Please design one blade of a folding two-blade propeller that turns anticlockwise seen from above. Two such blades must lift 1.2 N at 5,800 rpm for long hovering, and 2.9 N at 9,000 rpm with at most 0.045 N·m.

Put the origin at the blade's pivot, halfway up the gap that holds it, x outward, z up. The pivot lies 8.5 mm from the rotor axis. It is a fixed 3.7 mm post between two flat faces 3.1 mm apart. The blade swings freely on it: spin throws it open, and it folds back along the aircraft's arm by hand.

The arm passes underneath, so stay above z = -4.5 mm. The spinning blade also passes the fuselage, whose nearest corner stands 98 mm from the rotor axis. Owners hit grass and walls, and will buy spares. Each aircraft uses four of this hand, 200,000 a year.

Hover time asks for a long blade, since a larger disc needs less power for the same lift. This one reaches 84 mm from its pivot, which gives a rotor of 185 mm.

It is injection moulded in nylon with 30 % glass, stiff enough to keep its twist and tough enough for grass. The chord is widest, 21 mm, at x 23 and tapers to the tip. The pitch falls from about 14 degrees there to 8 near the tip, where the air comes faster. Thickness falls from 2.2 to 0.9 mm, which keeps the mass near 2.3 g. The edges are 0.7 mm thick. The lowest edge lies at z -3.85.

That mass pulls with 87 N at 9,000 rpm. The eye is 7.4 mm wide and 3.0 mm thick, so 10.6 mm² beside its 3.85 mm bore carry it at about 8 MPa. The eye runs on 2.4 mm into the blade as a raised boss and stiffens the root. Play of 0.15 mm on the post lets spin open the blade.

The letters CCW on the upper face show the blade's hand. The aircraft's clockwise blades are its mirror image and fit the same post, and such a spare fitted here would push air up and could tip the aircraft over at take-off. The post can't refuse it, so the letters are the only guard: the owner matches them to the blade that comes off, or to its partner. They are 3 mm tall, raised 0.2 mm and centred at x 16, clear of the faces that hold the eye and lower than the leading edge. They add less than 4 mg. The clockwise blade's designer is asked for CW in the same place and size, since a plain mirror image of this blade would carry CCW backwards.

The model, in CadQuery:

```python
"""Anticlockwise blade."""

import cadquery as cq

SIDES = (1, -1)  # upper face, lower face
EYE_D, EYE_T, EYE_BORE = 7.4, 3.0, 3.85
EYE_REACH = 2.4  # the eye runs on as a raised boss at the blade's root
BLADE_EDGE = 0.7
LETTERS_AT, LETTERS_RAISED = (16, -1.5), 0.2  # CCW on the upper face, to show the blade's hand: the middle of the word, and its height over the face
LETTER_W = [(-2, 1.5), (-1.15, -1.5), (-0.55, -1.5), (0, 0.44), (0.55, -1.5), (1.15, -1.5), (2, 1.5),
            (1.4, 1.5), (0.85, -0.44), (0.3, 1.5), (-0.3, 1.5), (-0.85, -0.44), (-1.4, 1.5)]
BLADE_ROWS = [(2.2, 2.5, 2.5, 0, 0, 2.2, 0), (5.5, 4.2, 4.4, 0.7, -0.7, 2.1, 0), (10, 6, 7.2, 1.4, -1.7, 2.0, 0.3), (16, 7.5, 10.5, 1.7, -3.1, 1.8, 0.7),
              (23, 8.5, 12.5, 1.7, -3.5, 1.7, 0.9), (31, 8.9, 11.9, 1.7, -3.2, 1.6, 0.9), (41, 8.8, 10.3, 1.8, -2.5, 1.5, 0.9), (52, 8.1, 8.7, 1.9, -1.5, 1.3, 0.7),
              (63, 7.1, 7.1, 2.1, -0.4, 1.2, 0.5), (72, 5.9, 5.7, 2.2, 0.4, 1.1, 0.4), (78, 4.7, 4.5, 2.2, 0.9, 1.0, 0.3), (82, 3.2, 3.1, 2.2, 1.3, 1.0, 0.1),
              (84, 1.3, 1.3, 2.0, 1.7, 0.9, 0)]


def blade_section(x, lead, trail, lead_z, trail_z, thick, camber):
    middle, edge = (lead_z + trail_z) / 2 + camber, BLADE_EDGE / 2
    upper, lower = ([cq.Vector(x, lead, lead_z + s * edge), cq.Vector(x, (lead - trail) / 2, middle + s * thick / 2),
                     cq.Vector(x, -trail, trail_z + s * edge)] for s in SIDES)
    return cq.Wire.assembleEdges([cq.Edge.makeSpline(upper, parameters=[0, 0.5, 1]), cq.Edge.makeLine(upper[2], lower[2]),
                                  cq.Edge.makeSpline(lower[::-1], parameters=[0, 0.5, 1]), cq.Edge.makeLine(lower[0], upper[0])])


def hand_letters():
    """CCW, read along +x: three solids that rise from inside the blade through its upper face."""
    x, y = LETTERS_AT
    places = [(x - 3.8, y), (x - 0.5, y)]  # each C is a ring, open toward +x
    openings = cq.Workplane().pushPoints(places).box(1.6, 1.6, 3, centered=(False, True, False))
    letter_w = cq.Workplane(origin=(x + 3.3, y, 0)).polyline(LETTER_W).close().extrude(3)
    return cq.Workplane().pushPoints(places).circle(1.5).circle(0.95).extrude(3).cut(openings).union(letter_w)


def make_anticlockwise_blade():
    """Along +x from its pivot, leading edge at +y."""
    wing = cq.Workplane(obj=cq.Solid.makeLoft([blade_section(*row) for row in BLADE_ROWS]))
    # cut off level with the upper face, a little above it
    letters = hand_letters().intersect(wing.translate((0, 0, LETTERS_RAISED)))
    eye = (
        cq.Workplane(origin=(0, 0, -EYE_T / 2))
        .moveTo(EYE_REACH / 2, 0)
        .slot2D(EYE_REACH + EYE_D, EYE_D)
        .moveTo(0, 0)
        .circle(EYE_BORE / 2)
        .extrude(EYE_T)
    )
    return wing.union(letters).union(eye)


result = make_anticlockwise_blade()
```
